- Back and both long sides of an open-fronted panel board that hangs on four 6 mm screws in a cupboard with room for 280 x 750 x 110 mm (wide, high, deep).
- Datum: x from the centreline, y up from the bottom edge, z from the outer back face.
- The interior, on a pan 226 wide from y = 48 to 606, goes in from the front in one piece. Four M4 screws hold it at (±70, 86), (-17, 599) and (25, 599), with the pan's back at z = 6. Its handles swing out to z = 92.
- Breakers reach x = ±86.5. Load wires need 35 mm beside them, and the feeder 65 mm above y = 592.5.
- End walls of 1.2 mm sheet close top and bottom, with 16 mm laps spot-welded inside back and sides.
- The pan carries the earth bars, and its four screws must earth the box.
- A later cover needs M4 threads at the front.
- The board may weigh 12 kg; everything else takes 7.6 kg.
- Dry, up to 40 °C. 3,000 a year.

Weight rules out 2 mm sheet. At 1.2 mm this part weighs about 2.9 kg. At 2 mm it would gain 460 x 660 x 0.8 mm³, or 1.9 kg, and 7.6 + 4.8 kg is over the limit. 1.5 mm would pass, at 7.6 + 3.6 = 11.2 kg, but 1.2 mm saves 0.7 kg of steel and is the end walls' sheet too.

It is DC01, punched flat and folded into a U. The end walls are welded on and the pan's pillars pressed in while the steel is bare. Then the box is powder-coated with all threads masked, as those of the pillars earth it. Punching suits 3,000 a year and also forms the threaded collars and the feet.

The U is 250 x 660 x 95 mm. That leaves 37 mm for wires on each side and 66 mm above the feeder's clamps.

The front edges turn inward by 11 mm. This stiffens the sides and carries three cover threads each, yet leaves 228 mm for the 226 mm pan. Drawn collars make the threads 2.4 mm long; the bare sheet would give less than two turns of M4.

Four embossed feet hold the back 3 mm off an uneven wall. Their 8 mm holes let the box shift on 6 mm screws. Four 7.1 mm holes take clinched pillars for the pan.

CAD program (CadQuery, mm):

```python
"""Box body."""

import cadquery as cq

BOX_W, BOX_H, BOX_D = 250, 660, 95
BOX_T, BEND_R = 1.2, 1
FLANGE = 11
COVER_HOLE_PITCH = 312.5
COVER_HOLE_X = 118.5  # the collars keep clear of the bend
FOOT_X, FOOT_YS, FOOT_D, FOOT_H, WALL_HOLE = 97.5, (37.5, 615), 16, 3, 8
M4 = 4
COLLAR_H = 1.2
PILLAR_D = 7.1
MAIN_X = 4
FEET = [(x, y) for x in (-FOOT_X, FOOT_X) for y in FOOT_YS]
COVER_THREADS = [(x, BOX_H / 2 + k * COVER_HOLE_PITCH) for x in (-COVER_HOLE_X, COVER_HOLE_X) for k in (-1, 0, 1)]
PAN_SCREWS = [(-70, 86), (70, 86), (MAIN_X - 21, 599), (MAIN_X + 21, 599)]
UP = (True, False, False)


def tapped_collars(body, places, z, thickness, thread=M4, height=COLLAR_H):
    """Extruded and tapped holes; the collars hang from the face at height z."""
    face = cq.Workplane("XY", origin=(0, 0, z)).pushPoints(places)
    collars = face.circle((thread + thickness) / 2).extrude(-height)
    threads = face.circle(thread / 2).extrude(thickness + height, both=True, combine=False)
    return body.union(collars).cut(threads)


def cones(places, z, top, height):
    """Cones with walls at 45 degrees, narrowing downwards from height z."""
    cone = cq.Solid.makeCone(top / 2 + height, top / 2, height, cq.Vector(0, 0, z), cq.Vector(0, 0, -1))
    return cq.Workplane("XY").pushPoints(places).eachpoint(lambda loc: cone.moved(loc))


def embosses(body, places, top, height, thickness):
    """Round pads with walls at 45 degrees, pressed out of the back."""
    return body.union(cones(places, 0, top, height)).cut(cones(places, thickness, top, height))


def box_fold():
    """The folded sheet: back, sides and front lips, open at both ends."""
    outside = cq.Workplane("XY").box(BOX_W, BOX_H, BOX_D, centered=UP).edges("|Y").fillet(BEND_R + BOX_T)
    inside = (
        cq.Workplane("XY", origin=(0, 0, BOX_T))
        .box(BOX_W - 2 * BOX_T, BOX_H, BOX_D - 2 * BOX_T, centered=UP)
        .edges("|Y")
        .fillet(BEND_R)
    )
    opening = cq.Workplane("XY", origin=(0, 0, BOX_D / 2)).box(BOX_W - 2 * FLANGE, BOX_H, BOX_D / 2, centered=UP)
    return outside.cut(inside).cut(opening)


body = box_fold()
body = tapped_collars(body, COVER_THREADS, BOX_D - BOX_T, BOX_T)
body = embosses(body, FEET, FOOT_D, FOOT_H, BOX_T)
body = body.cut(cq.Workplane("XY").pushPoints(FEET).circle(WALL_HOLE / 2).extrude(BOX_D / 2, both=True))
body = body.cut(cq.Workplane("XY").pushPoints(PAN_SCREWS).circle(PILLAR_D / 2).extrude(BOX_D / 2, both=True))

result = body
```
